- **Job:** a shuttle's rear gearbox is bolted to a bulkhead on one side of the axle. This member holds its other side against the drive torque, through an upright lug.
- **Ends:** two chassis rails with inner faces 450 mm apart, which run from 160 to 260 mm above the road.
- **Lug:** 38 mm wide at its foot. It stands on top of the member, 53 mm from mid-span, in line with a point 40 mm from the axle toward the cabin.
- **Load:** 970 N m over the 220 mm between lug and bulkhead, so 4.4 kN up or down.
- **Room:** a skid plate lies below, with its top at 160. Above is the gearbox, round, of 84 mm radius about the axle, which is 305 high.
- **Surroundings:** road spray.
- **Number:** 20 a year.

Only about 60 mm of height is free between skid plate and gearbox. A 50 x 50 x 3 square tube in S355 fits: from 169 to 219 mm it clears the plate by 9 mm and the gearbox by 4. Its corner radii leave a 38 mm flat on top, which is the lug's foot.

The lug's point lies straight above the tube's axis, so a vertical force bends the tube and does not twist it. With pinned ends the moment is 4.4 kN x 172 x 278 / 450 = 0.47 kN m, or 60 MPa at a section modulus of 7.8 cm³.

It is sawn square to 450 mm, welded between the rails and powder coated. It needs no machining.

The model, in CadQuery:

```python
"""Torque tube."""

import cadquery as cq

RAIL_X = 250
RAIL_W = 50
TOWER = 50
WALL = 3
LENGTH = 2 * RAIL_X - RAIL_W  # with its lug it takes the transaxle's 970 N m off the bulkhead

bore = (
    cq.Workplane("XY")
    .box(LENGTH, TOWER - 2 * WALL, TOWER - 2 * WALL)
    .edges("|X")
    .fillet(WALL)
)

result = (
    cq.Workplane("XY")
    .box(LENGTH, TOWER, TOWER)
    .edges("|X")
    .fillet(2 * WALL)
    .cut(bore)
)
```
